Two stacked flat cables, 12.7 mm wide, roll in a loop as a carriage moves 150 mm inside a 138 mm bore tube, and their lower run needs a bed and a fixed end. From the tube's axis and a bulkhead's rear face, M3 threads for mounting are at 54 mm to the right, 20 and 29 mm down; the strain relief, 14 x 30 x 10 mm with two cross holes for 2.9 mm screws 6 and 13 mm behind its front end and 38.5 mm below the axis, lies 34 to 48 mm right, 35 to 45 mm down and 114 to 144 mm back. Gears reach 14 mm behind the bulkhead and 44 mm to the right, and the carriage passes above 31 mm down and within 26 mm to the right, with an 8.5 mm fillet between. A plate on its side, 48 to 51 mm to the right, hangs to 32 mm down. In the first 26 mm behind the bulkhead, only the carriage's bosses come further right than 26 mm, and they stay above 14 mm down; loads are only the cables' own, and 20 are needed a year.

The bed must start beyond the gears yet hang from threads beside them, which makes an awkward small shape with hardly any load. Printed PA12 suits that, at 20 a year, without a mould.

The bed is a channel 14 mm wide inside, the strain relief's own width, with 2 mm walls and its floor 45 mm below the axis. That alone would leave the strain relief no play, and a printed channel can come out 0.3 mm narrow: so the outer wall is 0.4 mm thinner on its inside from 113 to 144 mm, which still leaves 0.1 mm. This recess starts 1 mm ahead of the strain relief, whose front end would otherwise catch on the step. The channel begins 16 mm behind the bulkhead, 2 mm past the gears, and runs to 144 mm. Both walls end at least 3 mm below the carriage itself, and the outer one 2 mm below the plate on its side.

A 5 mm foot reaches forward outside the gears to the two M3 threads, and a sloping web joins it to the channel. The web is 2 mm thick and flush with the outer wall. If it were 1 mm thicker on its inside, it would leave 13 mm over the channel's first 6 mm, and the cables, centred on the strain relief, would rub on it by 0.35 mm at full travel; flush, it clears them by 0.65 mm. At the fixed end a 6 mm boss on the inner wall has two 2.3 mm holes for the tapping screws. The outer wall is cut down there, so the screws can go in from the side.

The part in build123d (millimetres):

```python
"""Cable trough. The flat cables' rolling loop lies down in it; its foot stands beside the slide's gears."""

import math
from build123d import *

SLIDE_RANGE = [0, 150]
CARRIAGE_Y = 336
BOSS_L = 28
PLATE_Y = CARRIAGE_Y - SLIDE_RANGE[1] - BOSS_L
GEAR_L = 14
ANCHOR_X, ANCHOR_SIZE, ANCHOR_HOLES = 34, (14, 30, 10), (6, 13)  # the flat cables' strain reliefs: across, along, high
ANCHOR_H = (-27, -38.5)
ANCHOR_Y = (CARRIAGE_Y - 2, 272)
ANCHOR_BACK = 6.5
TROUGH_WALL, TROUGH_BOLTS = 2, [(54, -20), (54, -29)]
LEFT = (-1, 0, 0)
BACK = (0, 1, 0)
UP = (0, 0, 1)
COARSE = {3: 0.5, 4: 0.7, 5: 0.8, 6: 1, 8: 1.25, 10: 1.5, 12: 1.75, 14: 2}
CLEAR = {3: 3.4, 4: 4.5, 5: 5.5, 6: 6.6, 8: 9, 10: 10.5}
HOLE_TABLE = []  # every hole of the pieces built so far, as on a drawing


def at(point, z=UP, x=None):
    return Plane(origin=point, x_dir=x, z_dir=z).location


def on_y(y, points):
    return [(x, y, z) for x, z in points]


def outline(*corners):
    """A face from its corners. A third number rounds the corner, or chamfers it if negative."""
    points, ends = [Vector(*c[:2]) for c in corners], []
    for k, corner in enumerate(corners):
        size = corner[2] if len(corner) > 2 else 0
        p = points[k]
        a, b = (points[k - 1] - p).normalized(), (points[(k + 1) % len(points)] - p).normalized()
        half = math.radians(a.get_angle(b)) / 2
        back = size / math.tan(half) if size > 0 else -size
        ends.append((p + a * back, p + (a + b).normalized() * (size / math.sin(half) - size) if size > 0 else None, p + b * back))
    edges = []
    for (start, middle, end), following in zip(ends, ends[1:] + ends[:1]):
        if (end - start).length > 1e-6:
            edges.append(Edge.make_three_point_arc(start, middle, end) if middle else Edge.make_line(start, end))
        if (following[0] - end).length > 1e-6:
            edges.append(Edge.make_line(end, following[0]))
    face = Face(Wire(edges))
    return face if face.normal_at().Z > 0 else -face


def turned(*corners, axis=Axis.Z):
    """Half the section of a round piece, from (diameter, position) corners. A third number is a chamfer, or a radius if negative."""
    face = outline(*[(c[0] / 2, c[1], -c[2] if len(c) > 2 else 0) for c in corners])
    return face if axis == Axis.Y else Plane.XZ * face


def tap_drill(d, pitch):
    return round(d - pitch + 0.01, 1) if d - pitch < 10 else round(d - pitch - 0.01, 1) if d < 14.5 else round((d - pitch) * 2) / 2


def before_reaming(d):
    return round(d - 0.2, 1) if d <= 13 else math.ceil((d - 0.6) * 2 - 1e-6) / 2


def hole(kind, points, along, d, depth, through=False, pitch=None, pilot=None, sink=0, counterbore=None):
    """Cuts holes that start at the points. kind: drill, flat (flat-bottomed), tap, ream or bore; pilot: how deep the drill before it goes."""
    core, bottom = d, depth
    if kind == "tap":
        pitch = pitch or COARSE[d]
        core, bottom = tap_drill(d, pitch), pilot or depth + (0 if through else round(3 * pitch, 1))
    elif kind == "ream" and not through or pilot:
        core, bottom = before_reaming(d), pilot or depth + 0.6
    if kind in ("ream", "bore"):
        sink = sink or d + (0.6 if d < 10 else 1)
    mouth = [(sink, 0), (d, (d - sink) / 2)] if sink else [(d, 0)]
    if counterbore:
        mouth = [(counterbore[0], 0), (counterbore[0], -counterbore[1]), (d, -counterbore[1])]
    point = 0 if through or kind in ("flat", "bore") else core / 2 / math.tan(math.radians(59))
    below = [(core, -depth), (core, -bottom)] if bottom > depth else []
    cutter = Solid.revolve(turned((0, 0), *mouth, (d, -depth), *below, (0, -bottom - point)), 360, Axis.Z)
    with Locations(*[at(p, -Vector(along)) for p in points]):
        add(cutter, mode=Mode.SUBTRACT)
    HOLE_TABLE.extend(dict(kind=kind, at=tuple(p), along=tuple(along), d=d, depth=depth, through=through, pitch=pitch, core=core, bottom=bottom,
                           sink=sink, counterbore=counterbore) for p in points)


TROUGH_FOOT, TROUGH_BOSS, TROUGH_PLAY = 5, 6, 0.4  # play: the anchor's, as a printed channel can come out narrow

inner, outer, floor = ANCHOR_X, ANCHOR_X + ANCHOR_SIZE[0], ANCHOR_H[1] - ANCHOR_BACK
start, anchor, wall = GEAR_L + 2, ANCHOR_Y[1] - PLATE_Y, TROUGH_WALL
with BuildPart() as part:
    with BuildSketch(Plane.XZ.offset(-start)):
        add(outline((inner - wall, floor - wall, 1), (outer + wall, floor - wall, 1), (outer + wall, -34), (outer, -34), (outer, floor), (inner, floor),
                    (inner, ANCHOR_H[1] + 2), (inner - wall, ANCHOR_H[1] + 2)))
    extrude(amount=anchor + ANCHOR_SIZE[1] - start, dir=BACK)
    with BuildSketch(Plane.YZ.offset(outer)):  # the web, flush with the outer wall, so that the cables pass it
        add(outline((0, -16), (TROUGH_FOOT, -16), (start + 6, -34), (start + 6, floor - 1), (0, floor - 1)))
    extrude(amount=wall)
    with BuildSketch(Plane.XZ):
        add(outline((outer, -16), (58, -16, 3), (58, -33, 2), (outer, floor)))
    extrude(amount=TROUGH_FOOT, dir=BACK)
    with BuildSketch(Plane.YZ.offset(inner)):
        add(outline((anchor, floor - wall), (anchor + 20, floor - wall), (anchor + 20, ANCHOR_H[1] + 3, 1), (anchor, ANCHOR_H[1] + 3, 1)))
    extrude(amount=-TROUGH_BOSS)
    with Locations((outer, anchor + 10, ANCHOR_H[1] + 6)):  # room for the anchor's screws
        Box(2 * wall + 1, 20, 20, mode=Mode.SUBTRACT)
    with Locations((outer, anchor + ANCHOR_SIZE[1] / 2, floor + 10)):  # the anchor's play, from 1 ahead of it
        Box(2 * TROUGH_PLAY, ANCHOR_SIZE[1] + 2, 20, mode=Mode.SUBTRACT)
    hole("drill", on_y(0, TROUGH_BOLTS), BACK, CLEAR[3], TROUGH_FOOT, through=True)
    hole("drill", [(inner, anchor + y, ANCHOR_H[1]) for y in ANCHOR_HOLES], LEFT, 2.3, TROUGH_BOSS, through=True)

result = part.part
```
